- Sits in the frame of a prosthetic ankle, holds the cup of the ball joint and roofs the spring chamber beneath.
- All heights from the ball centre, z up.
- Frame pocket: 40 × 38 mm with R 8 corners, from z = 3 down to two end ledges at z = -5. From there it is 34 × 38 mm with R 5.5.
- Cup, glued in: 31.94 mm across, z = 0 to -12.5.
- A cap lies on the frame at z = 3, and its 31.94 mm spigot reaches down to z = 0.2.
- Chamber: its roof must be at z = -15.
- A paddle under the ball passes through and sweeps ±14.4 mm fore and aft and ±6.5 mm sideways at that level.
- Load: 2.8 kN downwards from the ball in each step.
- One per foot, 10 a year; must lift out for service.

The ball's load has to get from a round cup to two narrow ledges, round a hole for the paddle. A stepped block of 7075 does it, milled in two set-ups, with flange, bore and slot in the same one so that they stay in line.

The flange fits the pocket with 0.08 mm of play and locates the cup. The body below has 0.3 mm, so it never binds on the well. Only the flange's ends bear, with about 14 MPa (2.8 kN on some 200 mm²).

The 32 mm bore stops at z = -12.5 and leaves a 2.5 mm floor under the cup. A slot of 29 × 16 mm through that floor clears the paddle's sweep. Where the bore comes nearest to the body's ends the wall is only 0.85 mm, which the well's length dictates. The top lies 0.1 mm below the frame's face, so the cap seats on the frame.

The model, in OpenSCAD:

```openscad
// Socket carrier.

$fn = 96;

LEAD_IN = 0.4;
FRAME_TOP = 3;
SOCKET_D = 32;
SOCKET_DEPTH = 12.5;
WELL_L = 34;
WELL_W = 38;
WELL_R = 5.5;
// the carrier of the cup rests on a ledge at each end of the well
LEDGE_L = 40;
LEDGE_R = 8;
LEDGE_Z = -5;
CARRIER_BOTTOM = -15;
CARRIER_PLAY = 0.08;
CARRIER_RELIEF = 0.3;
CARRIER_SUNK = 0.1;
CARRIER_SLOT = [29, 16];
SLOT_R = 4.2;

top = FRAME_TOP - CARRIER_SUNK;
eps = 0.01;

module rounded_rectangle(size, r) {
    offset(r) square([size[0] - 2 * r, size[1] - 2 * r], center = true);
}

// The room of the chamfer at the mouth of a bore that goes down from the origin.
module lead_in(d) {
    translate([0, 0, -2 * LEAD_IN])
        cylinder(h = 4 * LEAD_IN, r1 = d / 2 - LEAD_IN, r2 = d / 2 + 3 * LEAD_IN);
}

// The socket carrier seen from above: its flange, which fits the frame, or its body, which hangs in the well.
module carrier_plan(flange) {
    length = flange ? LEDGE_L : WELL_L;
    r = flange ? LEDGE_R : WELL_R;
    play = flange ? CARRIER_PLAY : CARRIER_RELIEF;
    rounded_rectangle([length - play, WELL_W - play], r);
}

difference() {
    union() {
        translate([0, 0, LEDGE_Z])
            linear_extrude(top - LEDGE_Z) carrier_plan(true);
        translate([0, 0, CARRIER_BOTTOM])
            linear_extrude(LEDGE_Z - CARRIER_BOTTOM + eps) carrier_plan(false);
    }
    translate([0, 0, -SOCKET_DEPTH])
        cylinder(h = top + SOCKET_DEPTH + eps, d = SOCKET_D);
    translate([0, 0, top]) lead_in(SOCKET_D);
    translate([0, 0, CARRIER_BOTTOM - eps])
        linear_extrude(-CARRIER_BOTTOM + eps) rounded_rectangle(CARRIER_SLOT, SLOT_R);
}
```
